Two of these, 1600 a year, reach from the jaws of a small parallel gripper to the long sides of a phone shell 59 mm wide and 8 mm deep, and press with 40 N through glued rubber pads of 36 x 12 x 1.5 mm. With the shell gripped, and measured from the gripper's middle plane, each jaw is 12 mm wide and has M3 threads at 9 and 22 mm; the shell's mid-depth lies 25 mm above the jaw's top face. Each jaw can close 2 mm further, and the two parts mustn't meet then.

Half the shell and one pad put the gripping face 31 mm from the middle, beyond the jaw's outer thread. The finger is therefore an L: a foot along the jaw and an upright plate at its outer end.

The foot is 34 x 20 mm and 9 mm thick, with two plain holes for M3 screws. It starts 3 mm from the middle, so 1 mm remains on each side when the jaws close fully. The plate is 6 mm thick and widens from 20 to 40 mm, to back the whole 36 mm pad, and is 33 mm high, to cover its upper edge.

At the plate's root 40 N acts 16 mm away on a section of 20 x 6 mm, which gives about 5 MPa; the pad gives far more than the finger. The profile is milled from 6061 bar, and the gripping face is cut next.

The part in build123d (millimetres):

```python
"""Finger."""

from collections import namedtuple
from build123d import *

LEAD_IN = 0.5
PITCH = {3: 0.5, 4: 0.7, 5: 0.8, 6: 1, 8: 1.25, 14: 1, 16: 1, 24: 1.5}
CLEARANCE = {3: 3.4, 4: 4.5, 5: 5.5, 6: 6.6, 8: 9}
HEAD = {3: 5.5, 4: 7, 5: 8.5, 6: 10}
FINGER_FOOT, FINGER_TIP, FINGER_SCREWS, FINGER_PAD = (34, 20, 9), (6, 40, 33), (9, 22), (36, 12, 1.5)
SHELL = (59, 124, 8)
X = Vector(1, 0, 0)
Z = Vector(0, 0, 1)
SIDES = (1, -1)


def on_z(z, points):
    return [Vector(x, y, z) for x, y in points]


def facing(at, out, x_dir=None):
    return Plane(origin=at, x_dir=x_dir, z_dir=out).location


def plane_x(x):
    return Plane.YZ.offset(x)


def outline(points):
    """A polygon; a corner given as (u, v, radius) is rounded."""
    corners = [p[:2] for p in points]
    if sum(a[0] * b[1] - b[0] * a[1] for a, b in zip(corners, corners[1:] + corners[:1])) < 0:
        corners.reverse()
    with BuildSketch() as sketch:
        Polygon(*corners, align=None)
        for u, v, radius in (p for p in points if len(p) > 2 and p[2]):
            fillet(sketch.vertices().sort_by_distance((u, v, 0))[0], radius)
    return sketch.sketch


def oblong(box, radius=0):
    u0, v0, u1, v1 = box
    return outline([(u0, v0, radius), (u1, v0, radius), (u1, v1, radius), (u0, v1, radius)])


def disc(d, at=(0, 0)):
    with BuildSketch() as sketch:
        with Locations(at):
            Circle(d / 2)
    return sketch.sketch


def prism(sketch, plane, reach, taper=0, mode=Mode.ADD, edge=0):
    """Extrudes a sketch from a plane by the vector reach; taper narrows it on the way, edge rounds its far end."""
    along = reach.normalized()
    with BuildPart() as body:
        extrude(plane * sketch, amount=reach.length, dir=along)
        if taper:
            walls = [f for f in body.faces() if abs(f.normal_at().dot(along)) < 0.01]
            draft(walls, Plane(origin=plane.origin, z_dir=along), taper)
        if edge:
            fillet(body.faces().sort_by(Axis((0, 0, 0), along))[-1].edges(), edge)
    add(body.part, mode=mode)


def turned(profile, place=Location(), mode=Mode.ADD):
    """Revolves a profile of (radius, height) about the z axis of place."""
    with BuildPart() as body:
        revolve(Plane.XZ * outline(profile), Axis.Z)
    add(place * body.part, mode=mode)


Flat = namedtuple("Flat", "name plane out sketch height open")
Bore = namedtuple("Bore", "name at out steps fits")
BackFace = namedtuple("BackFace", "name at out d height hole")
Holes = namedtuple("Holes", "name points out d depth thread through counterbore countersink reamed", defaults=(0, True, None, 0, False))


def pocket(name, plane, out, sketch, height):
    return Flat(name, plane, out, sketch, height, False)


def clear(name, size, points, out, depth, sunk=0, countersunk=False):
    return Holes(name, points, out, CLEARANCE[size], depth, counterbore=(HEAD[size] + 0.5, sunk) if sunk else None, countersink=2.3 * size * countersunk)


def drill_depth(holes):
    """How deep the drill's full diameter goes."""
    return holes.depth + (3 * PITCH[holes.thread] if holes.thread else 1.5 * holes.reamed) * (not holes.through)


def hole_profile(holes):
    r, core, deep = (holes.thread or holes.d) / 2, (holes.d - 0.2 * holes.reamed) / 2, drill_depth(holes)
    mouth = [(r, 1)]
    if holes.counterbore:
        mouth = [(holes.counterbore[0] / 2, 1), (holes.counterbore[0] / 2, -holes.counterbore[1]), (r, -holes.counterbore[1])]
    if holes.countersink:
        mouth = [(holes.countersink / 2 + 1, 1), (r, r - holes.countersink / 2)]
    if holes.through:
        return [(0, 1), *mouth, (r, -deep - 0.5), (0, -deep - 0.5)]
    step = [(core, -holes.depth), (core, -deep)] if core < r else []
    return [(0, 1), *mouth, (r, -holes.depth), *step, (0, -deep - 0.6 * core)]


def bore_profile(bore):
    profile, top = [(0, 0)], 0
    for d, depth in bore.steps:
        profile += [(d / 2 + LEAD_IN, -top), (d / 2, -top - LEAD_IN)] if d in bore.fits else [(d / 2, -top)]
        profile.append((d / 2, -depth))
        top = depth
    return [*profile, (0, -top)]


def machine(cuts):
    """Takes each machined feature off the piece that is being built."""
    for cut in cuts.values():
        if isinstance(cut, Flat):
            prism(cut.sketch, cut.plane, cut.out * cut.height, mode=Mode.SUBTRACT)
        elif isinstance(cut, Bore):
            turned(bore_profile(cut), facing(cut.at, cut.out), Mode.SUBTRACT)
        elif isinstance(cut, BackFace):
            prism(disc(cut.d), Plane(cut.at, z_dir=cut.out), -cut.out * cut.height, mode=Mode.SUBTRACT)
        else:
            with BuildPart() as hole:
                turned(hole_profile(cut))
            add([facing(point, cut.out) * hole.part for point in cut.points], mode=Mode.SUBTRACT)


def named(*cuts):
    return {cut.name: cut for cut in cuts}


FINGER_X = SHELL[0] / 2 + FINGER_PAD[2] + FINGER_TIP[0]
FINGER_OUTLINE = outline([p for s in SIDES for p in [(s * FINGER_FOOT[1] / 2, 0), (s * FINGER_FOOT[1] / 2, FINGER_FOOT[2], 5.5), (s * FINGER_TIP[1] / 2, 19, 3),
                                                     (s * FINGER_TIP[1] / 2, FINGER_TIP[2], 1)][::s]])
FINGER_CUTS = named(
    pocket("gripping face", plane_x(FINGER_X - FINGER_TIP[0]), -X, oblong((-36, FINGER_FOOT[2], 36, 48)), FINGER_FOOT[0] - FINGER_TIP[0]),
    clear("jaw screws", 3, on_z(0, [(x, 0) for x in FINGER_SCREWS]), -Z, FINGER_FOOT[2]),
)

with BuildPart() as finger:
    extrude(plane_x(FINGER_X) * FINGER_OUTLINE, amount=-FINGER_FOOT[0])
    machine(FINGER_CUTS)

result = finger.part
```
